An actuator pushes and pulls the heel of a steel foot tray through a cross pin. Two of these parts, one on each side of the actuator's rod, join the pin to the tray.

Datum: the tray's ankle axis with the sole level, x to the rear, z up.
- Pin: 6 mm ground shoulder, centre at x 69.0, z -40.8, with washers up to 15 mm across outside.
- Heel panel: 3 mm S235. Its outer face starts at x 57, z -76.4 and leans 22 degrees forward as it rises. It is flat for 30 mm, then bends back.
- Sole: 3 mm S235, its rear edge at x 57, its underside at z -80.5.
- Load: 940 N at the pin, either way, shared by the two.
- The tray turns 45 degrees each way above a floor 124 below the axis.
- 4,000 a year.

Each lug takes 470 N at a pin that stands 24.5 mm off the heel panel. A flat plate set edge-on to the panel is stiff in just that direction, so I laser-cut it from 3 mm S235, the same steel as the tray, and weld it on.

It sits on the panel over 28 mm, which ends below the bend. The moment is 470 x 24.5 = 11.5 N m, and a section of 3 x 28 mm sees about 30 MPa. A downward push presses the lower end inward, so the foot of the lug runs on down behind the sole's rear edge and bears there too.

The eye has a radius of 7.5, to match the larger washer, which leaves 4.5 mm of steel round the hole. Straight flanks run from it to both ends of the seat. The hole is 6.05 with a small lead-in at each mouth. It is reamed after welding, through both lugs at once, since welding would pull finished holes out of line.

CAD program (build123d, mm):

```python
"""Heel lug, drawn flat: the pin's centre is the origin, x runs to the rear, y up and z across the tray."""

import math
from build123d import *

TOE_UP = 4
PLATE = 3
SOLE_Z = -80.5
HEEL_X = 57
HEEL_LEAN = 22
EYE_R = 7.5
PIN_HOLE = 6.05
LUG_ROOT_Z = -50.5
ACT_X, DRAWN_OUT = 66, 65
TOP_PIN_Z = 228.5
CLOSED = 209
HEEL_PIN = (ACT_X, TOP_PIN_Z - CLOSED - DRAWN_OUT)
LEAD_IN = 0.3


def polar(radius, angle, about=(0, 0)):
    return about[0] + radius * math.cos(math.radians(angle)), about[1] + radius * math.sin(math.radians(angle))


def heading(a, b):
    return math.degrees(math.atan2(b[1] - a[1], b[0] - a[0]))


def bends(corners, closed=True):
    """For each corner: where its arc starts, its middle, where it ends, the turn to the left, and the radius."""
    out = []
    for k, corner in enumerate(corners):
        at, radius = corner[:2], corner[2] if len(corner) > 2 else 0
        if not radius or not closed and k in (0, len(corners) - 1):
            out.append((at, at, at, 0, 0))
            continue
        coming, going = heading(corners[k - 1], at), heading(at, corners[(k + 1) % len(corners)])
        turn = (going - coming + 180) % 360 - 180
        half = math.radians(abs(turn) / 2)
        middle = polar(radius / math.cos(half) - radius, coming + turn / 2 + math.copysign(90, turn), at)
        out.append((polar(-radius * math.tan(half), coming, at), middle, polar(radius * math.tan(half), going, at), turn, radius))
    return out


def outline(corners):
    """The face inside a closed list of corners."""
    area = sum(a[0] * b[1] - a[1] * b[0] for a, b in zip(corners, corners[1:] + corners[:1]))
    arcs = bends(corners if area > 0 else corners[::-1])
    with BuildSketch() as sketch:
        with BuildLine():
            for (start, middle, end, turn, radius), after in zip(arcs, arcs[1:] + arcs[:1]):
                if radius:
                    ThreePointArc(start, middle, end)
                if math.dist(end, after[0]) > 1e-6:
                    Line(end, after[0])
        make_face()
    return sketch.sketch


def turned(profile):
    """A solid of revolution about z, from corners (radius, z)."""
    with BuildPart() as solid:
        revolve(Plane.XZ * outline(profile), Axis.Z)
    return solid.part


def bore(d, length):
    """The room of a hole from z = 0 up, with a lead-in at both mouths."""
    r = d / 2
    return turned([(0, 0), (r + LEAD_IN, 0), (r, LEAD_IN), (r, length - LEAD_IN), (r + LEAD_IN, length), (0, length)])


LUG_PIN = polar(math.hypot(*HEEL_PIN), heading((0, 0), HEEL_PIN) + TOE_UP)
HEEL_FOOT_Z = SOLE_Z + PLATE + PLATE * math.sin(math.radians(HEEL_LEAN))


def heel_line(z):
    """The heel panel's outer face at a height."""
    return HEEL_X - (z - HEEL_FOOT_Z) * math.tan(math.radians(HEEL_LEAN)), z


def heel_lug_outline():
    """About the heel pin; its root lies on the heel panel, and its foot on the sole's rear edge."""
    local = lambda p: (p[0] - LUG_PIN[0], p[1] - LUG_PIN[1])
    root, knee, foot, toe = local(heel_line(LUG_ROOT_Z)), local(heel_line(HEEL_FOOT_Z)), local((HEEL_X, SOLE_Z)), local((HEEL_X + 4, SOLE_Z))
    touch = lambda p, way: heading((0, 0), p) + way * math.degrees(math.acos(EYE_R / math.hypot(*p)))
    low, high = touch(toe, 1), touch(root, -1) % 360
    nose = polar(EYE_R / math.cos(math.radians((high - low) / 2)), (high + low) / 2)
    return outline([root, knee, foot, (*toe, 1), (*nose, EYE_R)])


with BuildPart() as lug:
    extrude(heel_lug_outline(), PLATE)
    add(bore(PIN_HOLE, PLATE), mode=Mode.SUBTRACT)

result = lug.part
```
